A servo motor's rear shield carries a bearing and the brake. It needs something to be screwed to inside the bore of the motor's aluminium tube, and this part provides it. It goes in from the rear, after the stator.

Datum: the shield's front face, against which this part ends.

- Tube: bore 72, outside 81, up to 105 °C. 12 mm ahead of the datum the bore narrows to 70.5, and this part stands on that shoulder.
- Four M3 screws come through the shield on a 65.5 circle, at 50°, 135°, 225° and 310°, and reach 7 mm past the datum.
- A brake of 58 diameter passes through the middle.
- Leads pass at 0°, in a lane 16 wide. Measured from the axis along 0°, those within 6 mm of its middle reach out to 32.7 mm, and those farther to the side, up to 7 mm, to 31.8 mm.
- A 3 x 6 dowel, 1 mm below the tube's outside, pins this part at 190°, 6 mm ahead of the datum.
- Loads: 130 N rearward and 1.8 N m of brake torque.
- The potted winding ends 28 mm ahead of the datum. 3,000 a year.

Heat decides the material. The part is held by a shrink fit of 0.06 mm, and a steel ring would lose 0.07 mm of that in an aluminium tube at 105 °C and come loose. In 6061, the tube's own alloy, the grip stays.

It is turned from tube and parted off, 12 mm long. The 59 mm bore clears the brake by 0.5 mm all round and leaves a section 6.5 mm thick, with the M3 threads in its middle. They are 8 mm deep and their holes end blind.

At 0° a milled notch, 16 wide with 3.5 mm corners, goes out to a flat floor 33.3 mm from the axis for the leads. It leaves 2.7 mm of ring outside its middle and 2.4 mm at its corners, so the ring stays whole. The dowel enters a blind hole and takes the brake's torque, about 50 N at the joint, if the fit should slip. A chamfer 0.5 mm long leads the ring into the hot tube.

The model, in CadQuery:

```python
"""Shield ring.

Z runs to the rear: z = 0 is the front end, which goes into the tube first, and the datum, the shield's front face, is at z = 12.
X is 0°, and angles run from X toward Y.
"""

import math
import cadquery as cq

RING_SHRINK = 0.06  # shield ring in the tube: both are of one alloy, so heat leaves it whole
LEAD = 0.5  # lead-in chamfer
BREAK = 0.2  # broken edge
PITCH = {2.5: 0.45, 3: 0.5, 4: 0.7, 5: 0.8}  # ISO metric coarse
BODY_D = 81
DOWEL_L = 6
DOWEL_HOLE = 3.1
DOWEL_SUNK = 1
DOWEL_CLOCK = 190
RING_L, RING_BORE, RING_PCD, RING_THREAD = 12, 59, 65.5, 8
RING_NOTCH_FLOOR, RING_NOTCH_R = 33.3, 3.5  # way for the leads
SHIELD_D = 72
NOTCH_W = 16
RIB_CLOCKS = (50, 135, 225, 310)  # of the shield's screws; uneven, so that the shield fits one way only


def tan(degrees):
    return math.tan(math.radians(degrees))


def polar(r, degrees):
    return r * math.cos(math.radians(degrees)), r * math.sin(math.radians(degrees))


def clocked(r, clocks):
    return [polar(r, a) for a in clocks]


def section(*outlines):
    """The half section of a round piece, from lists of (diameter, z)."""
    return cq.Workplane("XZ").polyline([(d / 2, z) for outline in outlines for d, z in outline]).close()


def drilled(d, depth):
    """Outline of a drilled hole's end, with the drill's point."""
    return [(d, depth), (0, depth + d / 2 / tan(70))]


def drill_depth(m, thread, spare=3):
    return thread + spare * PITCH[m]


def tapped(m, thread, spare=3):
    """A blind tapped hole, down from z = 0."""
    core = m - PITCH[m]
    outline = [(0, 0), (m, 0), (m, thread), (core, thread), *drilled(core, drill_depth(m, thread, spare))]
    return section([(d, -z) for d, z in outline]).revolve(360, (0, 0, 0), (0, 1, 0))


RING_D = SHIELD_D + RING_SHRINK
RING_OUTSIDE = [(RING_D - 2 * BREAK, RING_L), (RING_D, RING_L - BREAK), (RING_D, LEAD), (RING_D - LEAD, 0)]
RING_INSIDE = [(RING_BORE + 2 * LEAD, RING_L), (RING_BORE, RING_L - LEAD), (RING_BORE, 0)]
RING_DOWEL_DEPTH = DOWEL_SUNK + DOWEL_L + BREAK - (BODY_D - RING_D) / 2

notch = (
    cq.Workplane("XY")
    .box(RING_NOTCH_FLOOR, NOTCH_W, RING_L, centered=(False, True, False))
    .edges("|Z and >X")
    .fillet(RING_NOTCH_R)
)

screw_hole = tapped(3, RING_THREAD).val()
screw_holes = (
    cq.Workplane("XY", origin=(0, 0, RING_L))
    .pushPoints(clocked(RING_PCD / 2, RIB_CLOCKS))
    .eachpoint(lambda place: screw_hole.moved(place))
)

dowel_hole = (
    cq.Workplane("YZ", origin=(RING_D / 2, 0, RING_L / 2))
    .circle(DOWEL_HOLE / 2)
    .extrude(-RING_DOWEL_DEPTH)
    .rotate((0, 0, 0), (0, 0, 1), DOWEL_CLOCK)
)

ring = (
    section(RING_OUTSIDE, RING_INSIDE[::-1])
    .revolve(360, (0, 0, 0), (0, 1, 0))
    .cut(notch)
    .cut(screw_holes)
    .cut(dowel_hole)
)

result = ring
```
